The last piece of a 5 kg robot arm: grippers bolt to its front, the last joint drives it from behind, and a small circuit board lives inside.

Depths count from the face that meets the joint, toward the tool.

- Tool face at 36.5 mm, to ISO 9409-1-50-4-M6.
- Joint: flange rim Ø70.9, let in 2.5 mm; eight M3 screws on Ø62; spigot Ø53 x 4.5, slotted for an M3 locating screw. The seam is Ø75.
- Board: Ø52 x 2, on 3 mm spacers, two M3 x 10 screws 42 mm apart. About 70 mm of spare lead must stow above it.
- Tool socket: M8 x 0.5, pointing sideways at 14.5 mm depth, reaching no more than 55 mm from the axis.
- Peak torque 34 N·m, frequent tool changes, IP54.
- Yearly number 2,000.

ISO 9409 fixes the front: a Ø63 spigot, a Ø31.5 recess, four M6 threads on Ø50 and a pin hole. All but the holes is round, so the piece is turned from 6061 bar, drilled from both faces and the side, and anodised black.

The rear is hollowed to Ø54, which clears spigot and board, down to 26.5 mm. That leaves room over the board for the spare lead, and 4 mm of web behind the recess. The M6 holes stop 1.5 mm short of the hollow and the board's threads 2.2 mm short of the tool face, so nothing leaks through.

The 10.5 mm side wall takes the M3 threads and the tool socket. The socket sits on a spot-faced flat 36.5 mm from the axis. Eight screws at 2.5 kN hold 8 × 2500 × 0.15 × 0.031 = 93 N·m, against 34.

The part in CadQuery (millimetres):

```python
"""Tool flange. z = 0 is the face that meets the joint, and z runs away from the tool, so depths toward the tool are negative."""

import math
import cadquery as cq

TOOL_FACE = 94
PITCH = {2: 0.4, 3: 0.5, 4: 0.7, 6: 1}
DRILL_POINT = 140
LEAD_IN = 0.5
SEAM = 5  # gap between two modules, through which a spanner reaches the coupling screws
STEP = 0.5  # the barrel stands this far over neck and branch
LINE_WIDE = 0.8
LINE_DEEP = 0.3
TOOL_LINE = 8.5
SLOT_DEEP = 1.5
LOCATOR_BELOW, LOCATOR_LENGTH, LOCATOR_SINK = 3, 12, 4.5


class Size:
    """One size of joint module. z runs along the joint's axis toward the cap, x along the branch."""

    def __init__(self, neck, rim, recess, pilot, screw, screws, screw_circle, thread, spigot):
        self.neck = neck
        self.rim = rim
        self.recess = recess
        self.pilot = pilot
        self.screw = screw
        self.screws = screws
        self.screw_circle = screw_circle
        self.thread = thread
        self.spigot = spigot
        self.barrel = self.neck + STEP
        self.face = self.rim - SEAM - self.recess  # the output's coupling face


SMALL = Size(
    neck=37.5, rim=-50,
    # coupling
    recess=2.5, pilot=35.5, screw=3, screws=8, screw_circle=31, thread=7.5, spigot=26.5)
TOOL_LONG = TOOL_FACE + SMALL.face
TOOL_SPIGOT, TOOL_STEP, TOOL_RECESS, TOOL_RECESS_DEEP = 63, 7, 31.5, 6
TOOL_CIRCLE, TOOL_THREAD, TOOL_DOWEL, TOOL_HOLES_DEEP = 50, 6, 6, 6
TOOL_SOCKET_AT = 22 - TOOL_LONG
TOOL_SOCKET_FLAT = 36.5
TOOL_SOCKET_THREAD = 8
TOOL_SOCKET_SPOT = 12
TOOL_FLOOR = -26.5
TOOL_BOARD_SCREWS = ((0, 21), (0, -21))


def polar(r, angle):
    return r * math.cos(math.radians(angle)), r * math.sin(math.radians(angle))


def spaced(count):
    """Evenly spaced angles that straddle the x axis."""
    return [(k + 0.5) * 360 / count for k in range(count)]


def circle_of(r, count):
    return [polar(r, a) for a in spaced(count)]


def lean(length, angle):
    return length * math.tan(math.radians(angle))


def turned(points):
    """A half section (radius, z), revolved about z."""
    return cq.Workplane("XZ").polyline(points).close().revolve(360, (0, 0), (0, 1))


def drilled_depth(d, deep):
    return deep + 1.5 * PITCH[d] + 0.1


def tapped_hole(d, deep):
    """The room of a blind thread, down from z = 0, with the tap drill's run-out and point."""
    core, end = (d - PITCH[d]) / 2, drilled_depth(d, deep)
    return turned([(0, 0), (d / 2, 0), (d / 2, -deep), (core, -deep), (core, -end), (0, -end - lean(core, 90 - DRILL_POINT / 2))]).val()


def tap(part, plane, points, d, deep):
    """Cuts blind threads into the part, down from the plane."""
    hole = tapped_hole(d, deep)
    return part.copyWorkplane(cq.Workplane(plane)).pushPoints(points).cutEach(lambda loc: hole.moved(loc), True)


def recess_outline(s):
    return [(s.pilot + LEAD_IN, s.recess), (s.pilot, s.recess - LEAD_IN), (s.pilot, 0)]


def locator_top(s):
    """Radius at which the locating screw's thread begins, under its spot face."""
    return min(s.spigot - SLOT_DEEP + LOCATOR_LENGTH, s.neck - LEAD_IN)


def locator_room(s):
    """The locating screw's hole, with its spot face."""
    hole = cq.Workplane("YZ", origin=(s.spigot - 1, 0, -LOCATOR_BELOW)).circle(3 / 2).extrude(s.neck - s.spigot + 1)
    sink = cq.Workplane("YZ", origin=(locator_top(s), 0, -LOCATOR_BELOW)).circle(LOCATOR_SINK / 2).extrude(s.neck - locator_top(s) + 3)
    return hole.union(sink)


def tool_flange_outline():
    face, spigot, recess, hollow = -TOOL_LONG, TOOL_SPIGOT / 2, TOOL_RECESS / 2, SMALL.spigot + 0.5
    outside = [(spigot - LEAD_IN, face), (spigot, face + LEAD_IN), (spigot, face + TOOL_STEP), (SMALL.neck - 1, face + TOOL_STEP), (SMALL.neck, face + TOOL_STEP + 1), (SMALL.neck, SMALL.recess)]
    inside = [(recess + LEAD_IN, face), (recess, face + LEAD_IN), (recess, face + TOOL_RECESS_DEEP), (0, face + TOOL_RECESS_DEEP), (0, TOOL_FLOOR), (hollow, TOOL_FLOOR), (hollow, 0),
              *recess_outline(SMALL)[::-1]]
    return [*outside, *inside[::-1]]


TOOL_PLANE = cq.Plane(origin=(0, 0, -TOOL_LONG), xDir=(1, 0, 0), normal=(0, 0, -1))
TOOL_SOCKET = cq.Plane(origin=(-TOOL_SOCKET_FLAT - 2, 0, TOOL_SOCKET_AT), xDir=(0, 1, 0), normal=(-1, 0, 0))
TOOL_BOARD_THREAD = 6.5

tool = turned(tool_flange_outline())

groove = (
    cq.Workplane("XY", origin=(0, 0, SMALL.recess - TOOL_LINE - LINE_WIDE))
    .circle(SMALL.barrel)
    .circle(SMALL.neck - LINE_DEEP)
    .extrude(LINE_WIDE)
)
tool = tool.cut(groove)

# coupling
tool = tap(tool, cq.Plane.XY(), circle_of(SMALL.screw_circle, SMALL.screws), SMALL.screw, SMALL.thread)
tool = tool.cut(locator_room(SMALL))

# tool face
tool = tap(tool, TOOL_PLANE, circle_of(TOOL_CIRCLE / 2, 4), TOOL_THREAD, TOOL_HOLES_DEEP)
tool = (
    tool.copyWorkplane(cq.Workplane(TOOL_PLANE))
    .pushPoints([(-TOOL_CIRCLE / 2, 0)])
    .hole(TOOL_DOWEL, TOOL_HOLES_DEEP)
)

# board screws
tool = tap(tool, cq.Plane.XY(origin=(0, 0, TOOL_FLOOR)), TOOL_BOARD_SCREWS, 3, TOOL_BOARD_THREAD)

# tool socket
tool = (
    tool.copyWorkplane(cq.Workplane(TOOL_SOCKET))
    .pushPoints([(0, 0)])
    .cboreHole(TOOL_SOCKET_THREAD, TOOL_SOCKET_SPOT, 2, 16)
)

result = tool
```
